A small control board and its lead lie in recesses under the 8 mm foot of a desktop instrument, and this part closes them from below. From the centre of the foot's ring, with x right, y rearward and angles from the front toward the left, the board's pocket follows radius 126 mm from 35.5° to 70°, 16 mm wide with round ends. A 6 mm channel continues on that radius to 120°, then by (-74, 123) and (-38, 123), with 20 mm bends, to a 14 mm hole at (-24, 137). The ring spans radii 104 to 150 mm; at the rear a notch 128 mm wide takes its opening back to y = 112, and a tab 200 mm wide carries the foot on to y = 204. Pads 12 mm across and 2 mm high are stuck to the foot at radius 138 mm, at 25° and 100°, and an 11.2 mm screw head lies at (-49.5, 139). It carries only the lead's weight, on a dry desk; 150 are needed a year.

The cover only has to stay stuck and keep off the desk. A 1 mm self-adhesive ABS sheet does both, and leaves 1 mm of air under it on the 2 mm pads.

Over the board it is a sector from radius 112 to 148 mm, which gives 6 mm of adhesive inside the pocket and 14 mm outside. Beyond 110° it becomes an 18 mm strip, 6 mm wider than the channel on each side. Its round end covers the 14 mm hole with 2 mm to spare, and its edge clears the screw head by 16 - 9 - 5.6 = 1.4 mm.

Two 14 mm holes let the pads stick to the foot itself, so the sheet carries none of the instrument's weight. At the 100° pad only 2 mm of adhesive remains beside the channel. The rim round the 14 mm lead hole is no wider.

The part in CadQuery (millimetres):

```python
"""Sole."""

import math
import cadquery as cq

PAD_D = 12
CONTROL_R = 126
PAD_R, PAD_ANGLES, REAR_PAD = 138, (-100, -25, 25, 100), (84, 197)  # the rear pads stand at the end of the tab, against tipping back
FOOT_POCKETS = ((41.5, 50), (60, 64))
CHANNEL_TURN = 120
CHANNEL_BEND = 20
CHANNEL_Y = 123
RISER = (-24, 137)
SOLE_START, SOLE_RADII, SOLE_STRIP, SOLE_THICK = 17, (112, 148), 18, 1


def polar(radius, angle):
    return radius * math.cos(math.radians(angle)), radius * math.sin(math.radians(angle))


def on_foot(radius, angle):
    return polar(radius, -90 - angle)


def channel_line():
    """The wire channel under the foot: from the button board along the ring, then behind the notch to the riser."""
    start, turn = FOOT_POCKETS[1][1], on_foot(CONTROL_R, CHANNEL_TURN)
    heading = 180 - CHANNEL_TURN
    corner_x = turn[0] + (CHANNEL_Y - turn[1]) / math.tan(math.radians(heading))
    riser_x = RISER[0] - RISER[1] + CHANNEL_Y
    # distances from the corners to the ends of their bends
    corner_cut = CHANNEL_BEND * math.tan(math.radians(heading / 2))
    riser_cut = CHANNEL_BEND * math.tan(math.radians(45 / 2))
    dx, dy = polar(corner_cut, heading)
    rx, ry = polar(riser_cut, 45)
    return (
        cq.Workplane("XY")
        .moveTo(*on_foot(CONTROL_R, start))
        .threePointArc(on_foot(CONTROL_R, (start + CHANNEL_TURN) / 2), turn)
        .lineTo(corner_x - dx, CHANNEL_Y - dy)
        .tangentArcPoint((corner_x + corner_cut, CHANNEL_Y), relative=False)
        .lineTo(riser_x - riser_cut, CHANNEL_Y)
        .tangentArcPoint((riser_x + rx, CHANNEL_Y + ry), relative=False)
        .lineTo(*RISER)
        .wire()
    )


def pads():
    return [on_foot(PAD_R, a) for a in PAD_ANGLES] + [(side * REAR_PAD[0], REAR_PAD[1]) for side in (-1, 1)]


def sole():
    """The self-adhesive strip that closes the board's pocket and the wire channel."""
    inner, outer = SOLE_RADII
    end = CHANNEL_TURN - 10
    strip = (
        cq.Workplane("XY")
        .moveTo(*on_foot(inner, SOLE_START))
        .threePointArc(on_foot(inner, 90), on_foot(inner, end))
        .lineTo(*on_foot(outer, end))
        .threePointArc(on_foot(outer, 90), on_foot(outer, SOLE_START))
        .close()
        .extrude(SOLE_THICK)
    )
    channel = channel_line().offset2D(SOLE_STRIP / 2).extrude(SOLE_THICK)
    holes = cq.Workplane("XY").pushPoints(pads()).circle(PAD_D / 2 + 1).extrude(SOLE_THICK)
    return strip.union(channel).cut(holes)


result = sole()
```
